A pair of angular contact bearings sits in a housing at the end of a channel-shaped rail. This part clamps their outer rings, and is also the carriage's end stop. Origin: screw axis at the housing face, x toward the carriage.

- Outer rings: 17 mm outside, 10.5 mm inside, face at x = -1. The pair can be up to 0.5 mm under its nominal width.
- Turning inside: inner ring 10 mm across, and a collar 8.8 mm across from x -1 to 4.
- Housing threads: M2.5, 6.5 deep, at ±10 sideways and ±5 in height.
- Rail channel: 34.5 wide, floor 9.5 below the axis, corners R5.
- Two rubber buffers, 5.5 mm across, land at x = 5, ±10 sideways and 1 below the axis.
- Thrust: 1,360 N toward the carriage.
- Dry, dusty workshop; 1,500 a year.

The part must press on the outer rings and nothing else. A 16.9 mm spigot enters the 17 mm seat, with a 14 mm recess 0.4 deep that stays off the inner ring. The 9.4 mm bore clears the collar by 0.3 mm all round, which also keeps chips out. Fine dust can pass so wide a gap, so it must be packed with grease at assembly.

The flange stands 0.6 mm off the housing. If it touched, a pair 0.5 mm under width would be loose.

Four M2.5 screws at 0.4 N m give about 4 x 800 = 3,200 N, more than the 1,360 N thrust. Their heads lie 0.2 mm below the face where the buffers land.

The flange is 28 x 18 mm and clears the channel's floor by 0.5 mm. Free-cutting steel is milled from flat bar, spigot and flange in one set-up so that they are parallel, then blackened.

The part in CadQuery (millimetres):

```python
"""Bearing retainer. Along z, with the rail's x; its x and y are the product's y and z."""

import cadquery as cq

CLEARANCE = {2: 2.2, 2.5: 2.7, 3: 3.4, 4: 4.5}
LEAD_IN = 0.3
FIXED_OD = 17
FIXED_W = 6
FIXED_SEAT_L = 13
LIP_D, LIP_RECESS_D, LIP_RECESS_L = 9.4, 14, 0.4  # the retainer bears on the outer rings only, and closes in round the collar
RETAINER_W, RETAINER_H, RETAINER_T, RETAINER_R = 28, 18, 5, 3
SPIGOT_D, RETAINER_GAP = FIXED_OD - 0.1, 0.6  # the flange stands clear, so the spigot clamps rings of any width in their tolerance
RETAINER_M = 2.5
RETAINER_HOLES = [(y, z) for y in (-10, 10) for z in (-5, 5)]  # from the axis
RETAINER_SINK_D, RETAINER_SINK_L = 5, 2.7
FIXED_X = -FIXED_SEAT_L

spigot = FIXED_X + 2 * FIXED_W
retainer = (
    cq.Workplane("XY", origin=(0, 0, RETAINER_GAP))
    .rect(RETAINER_W, RETAINER_H)
    .extrude(RETAINER_T - RETAINER_GAP)
    .edges("|Z")
    .fillet(RETAINER_R)
    .faces("<Z")
    .workplane(origin=(0, 0, 0))
    .circle(SPIGOT_D / 2)
    .extrude(RETAINER_GAP - spigot)
    .faces("<Z")
    .edges()
    .chamfer(LEAD_IN)
    .faces("<Z")
    .workplane(origin=(0, 0, 0))
    .circle(LIP_RECESS_D / 2)
    .cutBlind(-LIP_RECESS_L)
    .faces(">Z")
    .workplane(origin=(0, 0, 0))
    .cskHole(LIP_D, LIP_D + 2 * LEAD_IN, 90)
    .faces(">Z")
    .workplane(origin=(0, 0, 0))
    .pushPoints(RETAINER_HOLES)
    .cboreHole(CLEARANCE[RETAINER_M], RETAINER_SINK_D, RETAINER_SINK_L)
)

result = retainer
```
